Two of these stand upright inside the sheet-metal door of a cabinet. They stiffen it and carry its seal.

- From the inside of the door's sheet to the frame is 23 mm with the door shut.
- The foam seal is 15 wide and 12 thick, and forms a frame 922 x 1,532 outside. It is glued to the piece and must be squeezed by 25 to 40%.
- The foam pushes with about 0.2 N per mm.
- On the lock side the latch holds the door at top, bottom and near the middle, up to 770 apart.
- On the other side, eight hinge lugs and an earth stud are fixed to the piece.
- On the lock side the handle's nut, as it is turned, reaches to within 26 mm of the foam frame's outer edge.
- The door is painted steel. 600 a year.

The seal fixes the depth. Squeezed by 25 to 40%, the foam is 7.2 to 9 mm thick, so 14 to 15.8 mm of the 23 is left for the stile. A tube 15 deep leaves 8 mm for the foam, a squeeze of 33%.

At 20 wide it has room for the 15 mm foam and still clears the handle's nut. With 1.5 mm walls its second moment is (20 × 15³ − 17 × 12³) / 12 = 3,180 mm⁴. Held at three points, it bows by wL⁴/185EI = 0.6 mm at most, and the foam stays squeezed by 28%.

Closed tube also resists twist, which an open angle of that depth hardly does, and gives the hinge lugs a flat side to be welded to. So the stile is plain mild steel tube, sawn to 1,532, the full height of the seal. It needs no holes, and one piece serves both sides.

The part in build123d (millimetres):

```python
"""Door stile."""

from build123d import *

CUT = Mode.SUBTRACT
SHEET = 1.5
STIFFENER = (20, 15)
STIFFENER_CORNER = 2
STIFFENER_FRAME = (922, 1532)


def span(size, middle=0):
    return middle - size / 2, middle + size / 2


def pad(size, z, places=((0, 0),), radius=0, taper=0, mode=Mode.ADD, plane=Plane.XY):
    """Rectangular pads or pockets, drawn at the first height and tapering toward the second."""
    with BuildSketch(plane.offset(z[0])) as outline:
        with Locations(*places):
            RectangleRounded(*size, radius) if radius else Rectangle(*size)
    extrude(outline.sketch, z[1] - z[0], taper=taper, mode=mode)


def stiffener_tube(length):
    pad(STIFFENER, span(length), radius=STIFFENER_CORNER)
    pad([s - 2 * SHEET for s in STIFFENER], span(length), radius=STIFFENER_CORNER - SHEET, mode=CUT)


with BuildPart() as stile:
    stiffener_tube(STIFFENER_FRAME[1])

result = stile.part
```
